This is the floor of a small mains control case that lies on two ledges inside a fan's canopy, in dry air up to 60 °C; 50,000 are needed a year. Taking the middle of the floor's underside as datum, the cover standing on it is 104 × 60 mm with 10 mm corners and 1.8 mm walls, and the 98 × 54 × 1.6 mm circuit board needs 3 mm beneath it for soldered ends and has holes at (-42, -3.5) and (18, -7), through which 2.9 mm screws rise from below into the cover. Five leads of 2.1 mm leave over the end at x = -52, at y = -19.5, -14.5, -10, 3 and 8, where notches 1.6 mm high in the cover press them down, and they must not pull out.

The case holds 120 V parts, so the base is moulded in flame-retardant ABS, 1.8 mm thick like the cover's walls.

Two posts on the screw lines hold the board 3 mm above the floor, and their 3.2 mm holes clear the screws. A lip 1.2 mm thick and 2 mm high locates the cover with 0.2 mm to spare, and stops 1 mm short of the board. It is cut away 2.5 mm wide at each lead.

The leads are squeezed from 2.1 to 1.6 mm, and that pushes the end of the floor downward. Two ribs run 20 mm inward from the lip past the nearer post, so the screw there takes the squeeze and the thin floor does not bow away from the leads. All features rise from one face, so the tool needs no slides.

The part in FreeCAD (millimetres):

```python
"""Receiver base."""

import FreeCAD as App
import Part
from FreeCAD import Vector

CASE_L = 104
CASE_W = 60
CASE_R = 10
CASE_WALL = 1.8
CASE_HOLES = [(-42, -3.5), (18, -7)]
STANDOFF = 3
WIRE_D = 2.1
LEADS = {"LINE": -19.5, "N IN": -14.5, "N OUT": -10, "FAN": 3, "LIGHT": 8}


def centred_box(length, width, height, x, y, z):
    return Part.makeBox(length, width, height, Vector(x - length / 2, y - width / 2, z))


def rounded_plate(inset, z, height):
    plate = centred_box(CASE_L - 2 * inset, CASE_W - 2 * inset, height, 0, 0, z)
    corners = [e for e in plate.Edges if abs(e.tangentAt(e.FirstParameter).z) > 0.9]
    return plate.makeFillet(CASE_R - inset, corners)


base = rounded_plate(0, 0, CASE_WALL)

# lip inside the cover
lip = rounded_plate(CASE_WALL + 0.2, CASE_WALL, STANDOFF - 1).cut(
    rounded_plate(CASE_WALL + 1.4, CASE_WALL, STANDOFF - 1)
)
notches = [
    centred_box(5 * CASE_WALL, WIRE_D + 0.4, STANDOFF - 1, -CASE_L / 2, y, CASE_WALL)
    for y in LEADS.values()
]
# ribs take the squeeze on the leads to the screw
ribs = [
    centred_box(
        20, 1.2, STANDOFF - 1,
        CASE_WALL + 1 - CASE_L / 2 + 20 / 2, CASE_HOLES[0][1] + y, CASE_WALL,
    )
    for y in (-2, 2)
]

posts = [Part.makeCone(3.2, 3, CASE_WALL + STANDOFF, Vector(x, y, 0)) for x, y in CASE_HOLES]
holes = [Part.makeCylinder(1.6, CASE_WALL + STANDOFF, Vector(x, y, 0)) for x, y in CASE_HOLES]

for notch in notches:
    lip = lip.cut(notch)

result = base.multiFuse([lip] + ribs + posts)
for hole in holes:
    result = result.cut(hole)
result = result.removeSplitter()

Part.show(result)
```
